The thumb of a prosthetic hand is swung by a worm on a shaft that overhangs its bearing post. The thumb must stay put when the motor is off.

From the post's face, the shaft (2.97 mm in diameter) reaches out 15 mm. It is bent hardest right at the post, so it can't be weakened there. The bronze wheel's axis crosses 9.5 mm from that face and 11 mm from the shaft's axis. The wheel has 32 teeth of module 0.5, cut for a right-hand, single-start worm with a 4.8° lead angle; it is 17 mm across the tips.

A plain bush, 4.5 mm outside, sits in the post and must not creep out toward the worm.

Torque is up to 0.06 N m at about 425 rpm, both ways, and thrust is up to 100 N when the thumb holds a load. It is greased. Thirty are needed a year.

With the wheel's pitch radius at 8 mm, the worm's pitch diameter is 2 × (11 - 8) = 6 mm. One start then gives the 4.8° lead angle, which locks while the greased teeth keep enough friction.

The fixing goes at the far end, away from the post, where the shaft is hardly bent: a 1 mm spring pin through a nose. The nose is 4.7 mm across, under the thread's root, because the wheel's tips pass close by; at the full 7 mm it would hit them.

The thread is 5.8 mm long and runs 2.3 mm past the wheel's centre line, where the mesh needs about 0.5 / tan 20° = 1.4 mm. A groove beside it lets the tool run out. The 7 mm hub at the post end covers the bush and keeps it in.

Bore, nose and helix are turned in one chucking from 420 stainless. It is then hardened to 50 HRC, its bore ground and its flanks polished, so that it doesn't wear the bronze.

The part in build123d (millimetres):

```python
"""Worm. It is pinned through its nose, beyond the mesh, where the overhung shaft is hardly bent; its hub keeps the bush in the post. z = 0 is the hub's end, 0.2 mm from the post's face, and z runs away from the post."""

from math import pi, radians, tan
from build123d import *

HUB_PIN = 1
SHAFT_D = 3
TEETH = 28
SWING_X = -30.5
SWING = 9
WORM_MODULE, WORM_D, WHEEL_TEETH, WORM_PLAY = 0.5, 6, 32, 0.03
WORM_LEAD = pi * WORM_MODULE
WORM_HUB, WORM_RELIEF, WORM_END, WORM_L = 3.6, 5.8, 11.6, 14.8
WORM_NOSE_D = 4.7
SWING_POSTS = (-19, 16)
SWING_POST_T = 4
WORM_X = SWING_POSTS[0] - SWING_POST_T / 2 - 0.2  # the hub's end, along the post's and the wheel's common x axis


def turned(*points):
    """Revolves a profile of (radius, z) about z."""
    with BuildSketch(Plane.XZ, mode=Mode.PRIVATE) as profile:
        Polygon(*points, align=None)
    revolve(profile.sketch, Axis.Z)


def cross_holes(d, *points):
    """Holes along x, right through, at (y, z)."""
    with Locations(*(Plane((0, *p), z_dir=(1, 0, 0)) for p in points)):
        Cylinder(d / 2, 200, mode=Mode.SUBTRACT)


def hub_pin_hole(z):
    """For the spring pin that goes through a hub and its shaft."""
    cross_holes(HUB_PIN, (0, z))


WORM_ROOT, WORM_TIP = WORM_D / 2 - 1.25 * WORM_MODULE, WORM_D / 2 + WORM_MODULE
WORM_GAP = WORM_LEAD / 2 + WORM_PLAY - 2.5 * WORM_MODULE * tan(radians(20))  # the groove's width at its root
WORM_PIN_Z = (WORM_END + WORM_L) / 2
HALF_TOOTH = 180 / TEETH
WORM_PHASE = (WORM_X - SWING_X + radians(SWING) * WORM_MODULE * WHEEL_TEETH / 2 - WORM_LEAD * (90 + HALF_TOOTH) / 360) % WORM_LEAD


def worm_profile():
    return [(WORM_TIP, 0), (WORM_TIP, WORM_HUB), (WORM_ROOT, WORM_HUB), (WORM_ROOT, WORM_RELIEF), (WORM_TIP, WORM_RELIEF), (WORM_TIP, WORM_END)]


def worm_nose_profile():
    return [(WORM_NOSE_D / 2, WORM_END), (WORM_NOSE_D / 2, WORM_L)]


flare = (WORM_TIP + 0.2 - WORM_ROOT) * tan(radians(20))
with BuildPart() as groove:
    with BuildLine(mode=Mode.PRIVATE):
        path = Helix(WORM_LEAD, WORM_LEAD, WORM_D / 2)
    with BuildSketch(Plane.XZ):
        Polygon((WORM_ROOT, -WORM_GAP / 2), (WORM_TIP + 0.2, -WORM_GAP / 2 - flare), (WORM_TIP + 0.2, WORM_GAP / 2 + flare), (WORM_ROOT, WORM_GAP / 2), align=None)
    sweep(path=path, is_frenet=True)
with BuildPart() as worm:
    turned((0, WORM_RELIEF), *worm_profile()[-2:], (0, WORM_END))
    for k in range(int((WORM_RELIEF - WORM_PHASE) / WORM_LEAD) - 1, int((WORM_END - WORM_PHASE) / WORM_LEAD) + 2):
        add(Pos(0, 0, WORM_PHASE + k * WORM_LEAD) * groove.part, mode=Mode.SUBTRACT)
    turned((0, 0), *worm_profile()[:2], (WORM_ROOT - 0.02, WORM_HUB), (WORM_ROOT - 0.02, WORM_RELIEF), (0, WORM_RELIEF))
    turned((0, WORM_END), *worm_nose_profile(), (0, WORM_L))
    Hole(SHAFT_D / 2)
    hub_pin_hole(WORM_PIN_Z)

result = worm.part
```
